Four of these push-buttons sit side by side, 11.6 mm apart, in a small hand controller on a lamp's lead. Each passes a finger's press to a tactile switch on the board below.

Height zero is the top of the switch's button, which is 2.2 mm across, needs 1.6 N and moves 0.25 mm. The lid's inner face is at 1.7 and its outer face at 3.7. Its hole is 7.3 mm wide and opens into a finger dish 10.5 across and 0.8 deep. The key must not fall out through the lid, must never hold the switch down by itself, and must not be pressed when the controller lands on its face.

The switch's own spring returns it. Indoor use, dry fingers. With four per lamp, we need 800,000 a year.

To survive a fall on its face the key may not stand proud, so its top is at 3.7, flush with the lid. The dish still lets a finger reach it.

It is 7 mm across, with 0.15 mm of play all round in the hole. A flange 8.8 mm across and 1 mm thick keeps it under the lid. The flange's top is at 1.2, which leaves 0.5 mm to the lid. Moulding scatter therefore cannot wedge the key between lid and switch.

Underneath, a central pip about 2.4 mm across rests on the switch's button. A ring-shaped hollow separates it from the outer wall, so that wall and the 1.5 mm top stay of similar thickness. The solid pip is thicker, 2.6 mm where it meets the top, so the middle of the face may sink slightly. That does not affect the press. The top edge is rounded by 0.5 mm.

ABS, injection moulded in a straight pull and parted at the flange, suits so small a part in such numbers.

CAD program (FreeCAD, mm):

```python
"""Key. From the top of its switch; flush with the lid, so that a knock can't press it."""

import math

import FreeCAD as App
import Part
from FreeCAD import Vector

BOARD_T = 1
CASE_H = 12
CASE_WALL = 2
PCB_Z = 4.8
KEY_D = 7
SWITCH_H = 2.5
KEY_PLAY = 0.5

PCB_TOP = PCB_Z + BOARD_T
KEY_FLANGE = CASE_H - CASE_WALL - KEY_PLAY - PCB_TOP - SWITCH_H  # clear of the lid, so that no key holds its switch down

flange, top, r = KEY_FLANGE, KEY_FLANGE + KEY_PLAY + CASE_WALL, KEY_D / 2

outline = Part.makePolygon([
    Vector(r - 0.55, 0, top),
    Vector(0, 0, top),
    Vector(0, 0, 0),
    Vector(1.2, 0, 0),
    Vector(1.3, 0, top - 1.5),
    Vector(r - 1.3, 0, top - 1.5),
    Vector(r - 1.2, 0, flange - 1),
    Vector(r + 0.9, 0, flange - 1),
    Vector(r + 0.9, 0, flange),
    Vector(r, 0, flange),
    Vector(r - 0.05, 0, top - 0.5),
])
d = 0.5 * math.sqrt(0.5)
rounding = Part.Arc(
    Vector(r - 0.05, 0, top - 0.5),
    Vector(r - 0.55 + d, 0, top - 0.5 + d),
    Vector(r - 0.55, 0, top),
).toShape()

profile = Part.Face(Part.Wire(outline.Edges + [rounding]))
result = profile.revolve(Vector(0, 0, 0), Vector(0, 0, 1), 360)
Part.show(result)
```
